- Needed: 200 a year.
- Purpose: to keep one layer of a soft, air-driven finger actuator at constant length, so that the actuator bends when it is inflated.
- It is cast into a silicone base 20 mm wide and 4 mm thick, 2 mm below the top face.
- Lengths from the rear end of the bend: the base reaches 9 mm back, 60 mm along the bend and 13 mm beyond it. A silicone block is poured over the rear, to 17 mm back.
- The mould has to hold the piece taut from both ends while the base is cast. It gives the base an even curve of 65° along the bend, and studs carry the piece round it.
- A sewing needle passes through it twice, 6 mm apart, 9.25 mm beyond the bend.
- It bends from 0 to 130°, ten times a minute. Air at 1.5 bar on a section of 14.8 × 9.9 mm pulls along it.

It must be stiff in length, limp in bending, and hold a stitch. Woven cloth does all three, and silicone soaks into its weave. The pull is about 0.15 × 14.8 × 9.9 = 22 N. On a section of 16 × 0.5 mm that is 2.7 MPa, which is light work for woven cloth.

At 16 mm wide it leaves 2 mm of silicone at each edge of the base along the bend, so no cloth is exposed along the sides. The base is 82 mm long. I add 4 mm at each end for the mould to hold, which makes 90 mm. Neither tail is trimmed, and the block poured over the rear one ties it to the inlet.

The blank is a plain rectangle, cut flat by laser. It needs no holes, since the needle finds its way through the weave, and no forming, since the mould gives it the curve.

The model, in CadQuery:

```python
"""Finger limiting sheet, in the curve that it is cast in.

The origin is on the base's top face, midway along the bend; there X runs toward the fingertip and Z away from the finger. The rear end of the bend is slot 0.
"""

import math
import cadquery as cq

CHAMBERS = 10
PITCH = 6  # along the limiting sheet
ROOT_L = 9  # spigot and base reach so far into the inlet block
NOSE_L = 13  # solid end inside the fingertip pocket
SHEET_W, SHEET_T, SHEET_DEPTH = 16, 0.5, 2  # strain-limiting cloth inside the base
SHEET_TAIL = 4  # stands out at both ends: the mould holds the sheet taut by its tails
NEUTRAL = SHEET_DEPTH + SHEET_T / 2  # the depth at which the actuator keeps its length
BEND = 6.5  # degrees from slot to slot
RADIUS = PITCH / math.radians(BEND) + NEUTRAL


def station(slot, x, z):
    """A point in the frame on top of the base at that slot: 0 at the inlet block, CHAMBERS at the nose."""
    a = math.radians((slot - CHAMBERS / 2) * BEND)
    r = RADIUS + z
    return x * math.cos(a) + r * math.sin(a), r * math.cos(a) - x * math.sin(a) - RADIUS


before, after = ROOT_L + SHEET_TAIL, NOSE_L + SHEET_TAIL
low, high = -SHEET_DEPTH - SHEET_T, -SHEET_DEPTH

result = (
    cq.Workplane("XZ")
    .moveTo(*station(0, -before, high))
    .lineTo(*station(0, 0, high))
    .threePointArc(station(CHAMBERS / 2, 0, high), station(CHAMBERS, 0, high))
    .lineTo(*station(CHAMBERS, after, high))
    .lineTo(*station(CHAMBERS, after, low))
    .lineTo(*station(CHAMBERS, 0, low))
    .threePointArc(station(CHAMBERS / 2, 0, low), station(0, 0, low))
    .lineTo(*station(0, -before, low))
    .close()
    .extrude(SHEET_W / 2, both=True)
)
```
